The exhaust valve of a vacuum pump hisses where air escapes sideways under its cap. Line the cap's underside with something that damps this noise.

- Cap: a flat plastic disc, 29 mm in diameter. A round skirt hangs from it, 18 mm across at the disc and slightly narrower below.
- When the skirt rests on its seat, the disc's underside is 2.6 mm above the rim of the valve's body. The lining must not hold the cap up, or dust and room air would run back into the stopped pump.
- The rim is a hexagon, 25 mm across flats and nearly 28 mm across its rounded corners, with a 21.4 mm bore.
- The cap rises up to 4 mm, lifted by only about 15 mbar, so the lining must be light and travel with it.
- Exhaust: dry, with fine carbon dust, at about 115 °C by estimate.
- One per pump, 10,000 pumps a year.

Felt absorbs sound in its open fibres and weighs little, so the cap still lifts easily. A flat ring of it, cut on a steel-rule die, is glued under the disc and moves with the cap.

The ring is 2.5 mm thick in a 2.6 mm space. That is nearly all the absorbing depth there is, yet it leaves 0.1 mm above the rim when the valve is shut. Felt varies in thickness, so some rings may touch; whether the cap still closes then has to be tried.

Its 18 mm bore fits the top of the skirt, which centres the ring while the glue sets. The outside is 27.5 mm. It covers the body's rim past the flats of the hexagon, so the escaping air brushes along about 3 mm of felt beyond the 21.4 mm bore. It also stays 0.75 mm inside the cap's edge, where a ring glued a little off centre won't stick out.

The felt and its glue still need a heat run at the estimated 115 °C.

CAD program (FreeCAD, mm):

```python
"""Felt ring."""

import FreeCAD as App
import Part
from FreeCAD import Vector

FELT_D = 27.5
FELT_T = 2.5
SKIRT_D = 18

outside = Part.makeCylinder(FELT_D / 2, FELT_T)
bore = Part.makeCylinder(SKIRT_D / 2, FELT_T)
ring = outside.cut(bore)

result = ring
Part.show(result)
```
